Design the floor that closes a hotplate stirrer's housing from below, 20,000 a year, on four feet 16 mm across and 5 mm high at (±56, −103) and (±52, 66), in mm from the plate's axis and the bench. The housing's lower edge lies at z 22; its inside runs from y −129.5 to 85.5, about 161 mm wide near the front and 150 near the rear, with a 100 mm bay to y 90, and its bosses for 2.9 mm screws end at (±69, −100, 35) and (±60, 54, 46). The floor carries 100 N pressed on the axis, holds the 2 mm rear wall at x −20 against a 35 N pull on the mains plug, feeds a 54 mm air throat, though not from under the inlet and switch behind y 60, lets a driver leaning 28 degrees reach a trimmer at (16, −90, 39), and withstands 80 °C and ethanol.

Screw towers, air slots and a hook for the rear wall all come out of one injection mould. Mains parts sit above, so the material is flame-retardant PC-ABS, which softens not far above 100 °C.

The floor is 2.5 mm thick. The rim stands 2 mm up inside the housing, with 0.3 mm of play.

Four towers rise to the housing's bosses. Bores at least 6.6 mm wide, cored from below, let 13 mm screws reach bosses up to 42 mm above the underside.

Forty slots, 2.5 mm wide, open about 24 cm² against the throat's 23 cm², so they do not choke it. All lie in front of y 16.

The hook takes the rear wall's edge in a 2.3 mm groove. At 35 N its outer lip sees 6 × 35 × 2.3 / (36 × 1.9²) = 4 MPa.

The trimmer's opening is 10 × 6 mm, long in the direction the driver leans. Recesses 1 mm deep locate the feet.

CAD program (CadQuery, mm):

```python
"""Base."""

import math
import cadquery as cq


def polar(r, angle):
    return r * math.cos(math.radians(angle)), r * math.sin(math.radians(angle))


def both_sides(*points):
    return [(side * x, y) for x, y in points for side in (-1, 1)]


WALL = 2.5
DRAFT = 1
SEAM_Z = 22
FRONT_Y, REAR_Y = -132, 88
PLAN = [(84, FRONT_Y, 20), (81.5, -75, 12), (80, -70.5, 12), (77, REAR_Y, 38)]  # right half: x, y, corner radius
SLOPE, KNOB_Y, KNOB_Z = 28, -107, 46
PANEL = cq.Plane((0, KNOB_Y, KNOB_Z), (1, 0, 0), (0, *polar(1, 90 + SLOPE)))
BAY_W = 104
BAY_Y = 92
BAY_R = 11
BAY_WALL = 2
INLET_AT = (20, 18.5)
CLEAR_D = 3.4
CASE_SCREWS = [(x, y, 35) for x, y in both_sides((69, -100))] + [(x, y, 46) for x, y in both_sides((60, 54))]
FOOT_D, FOOT_H, FOOT_SINK = 16, 5, 1
BASE_Z, RIM_Z, BASE_TUCK, BASE_CHIN, BASE_PLAY = FOOT_H - FOOT_SINK, SEAM_Z + 2, 2, 11, 0.3
FEET = both_sides((56, -103), (52, 66))
HOOK_W, HOOK_H, HOOK_PLAY = 36, 4.7, 0.15  # holds the rear wall in when the cord is pulled out
TOWER_BORE, TOWER_WALL = 6.6, 1.8
VENT, VENT_PITCH, VENT_COUNT = (26, 2.5), 7, 8
VENTS_AT = [(-46, -10), (-10, -10), (-46, -66), (-10, -66), (46, -66)]
TRIMMER_AT = (16, 12)
TRIMMER_HOLE = (10, 6)


def outline(half):
    """A symmetrical wire from the rounded corners of its right half."""
    corners = [*half, *[(-x, y, r) for x, y, r in reversed(half)]]
    face = cq.Face.makeFromWires(cq.Wire.makePolygon([cq.Vector(x, y, 0) for x, y, _ in corners], close=True))
    for x, y, r in corners:
        corner = min(face.Vertices(), key=lambda v: (v.Center() - cq.Vector(x, y, 0)).Length)
        face = face.fillet2D(r, [corner])
    return face.outerWire()


def inset_by(wire, amount, z):
    return wire.offset2D(-amount)[0].moved(cq.Location(cq.Vector(0, 0, z)))


def bay_plan():
    return outline([(BAY_W / 2, BAY_Y - 40, BAY_R), (BAY_W / 2, BAY_Y, BAY_R)])


def base_body(inset):
    """A tray that tucks in under the housing, most of all at the front."""
    (x, y, r), *sides = PLAN
    body = cq.Workplane("XY")
    for rim, floor, wall in ((outline(PLAN), outline([(x, y + BASE_CHIN, r), *sides]), WALL), (bay_plan(), bay_plan(), BAY_WALL)):
        lobe = cq.Solid.makeLoft(
            [
                inset_by(rim, wall + BASE_PLAY + inset, RIM_Z),
                inset_by(floor, wall + BASE_PLAY + BASE_TUCK + inset, BASE_Z + inset),
            ],
            True,
        )
        body = body.union(cq.Workplane(obj=lobe).faces("<Z").edges().fillet(4 - inset))
    return body


def base_towers(bores):
    """The screw towers, or the bores that are cored up into them."""
    towers = cq.Workplane("XY")
    for x, y, z in CASE_SCREWS:
        r, high = TOWER_BORE / 2 + (0 if bores else TOWER_WALL), z - BASE_Z - (WALL if bores else 0)
        at = cq.Vector(x, y, BASE_Z)
        towers = towers.union(
            cq.Workplane(obj=cq.Solid.makeCone(r + high * math.tan(math.radians(DRAFT)), r, high, at))
        )
        if bores:
            towers = towers.union(cq.Workplane("XY", origin=(x, y, BASE_Z)).circle(CLEAR_D / 2).extrude(z - BASE_Z))
    return towers


def hook_groove():
    """Takes the lower edge of the rear wall, under the inlet."""
    return (
        cq.Workplane("XY", origin=(-INLET_AT[0], BAY_Y - BAY_WALL / 2, SEAM_Z - BASE_PLAY))
        .rect(HOOK_W + 1, BAY_WALL + 2 * HOOK_PLAY)
        .extrude(RIM_Z - SEAM_Z + BASE_PLAY, taper=-DRAFT)
    )


def make_base():
    trimmer = PANEL.toWorldCoords(TRIMMER_AT)
    hook = (
        cq.Workplane("XY", origin=(-INLET_AT[0], BAY_Y - BAY_WALL / 2, RIM_Z))
        .rect(HOOK_W, BAY_WALL + 2 * HOOK_PLAY + 4)
        .extrude(-HOOK_H, taper=2)
    )
    base = base_body(0).union(hook).cut(hook_groove()).cut(base_body(WALL))
    base = base.union(base_towers(False)).cut(base_towers(True))
    for x, y in FEET:
        foot = cq.Solid.makeCone(FOOT_D / 2 + 0.4, FOOT_D / 2 + 0.2, FOOT_SINK, cq.Vector(x, y, BASE_Z))
        base = base.cut(cq.Workplane(obj=foot))
    vents = (
        cq.Workplane("XY", origin=(0, 0, BASE_Z + WALL))
        .pushPoints([(x, y + (i - (VENT_COUNT - 1) / 2) * VENT_PITCH) for x, y in VENTS_AT for i in range(VENT_COUNT)])
        .slot2D(*VENT)
        .extrude(-WALL, taper=2)
    )
    trimmer_hole = (
        cq.Workplane("XY", origin=(0, 0, BASE_Z + WALL))
        .center(trimmer.x, trimmer.y + (trimmer.z - BASE_Z - WALL / 2) * math.tan(math.radians(SLOPE)))  # a driver sets the top speed through it
        .slot2D(*TRIMMER_HOLE, 90)
        .extrude(-WALL, taper=2)
    )
    return base.cut(vents).cut(trimmer_hole)


result = make_base()
```
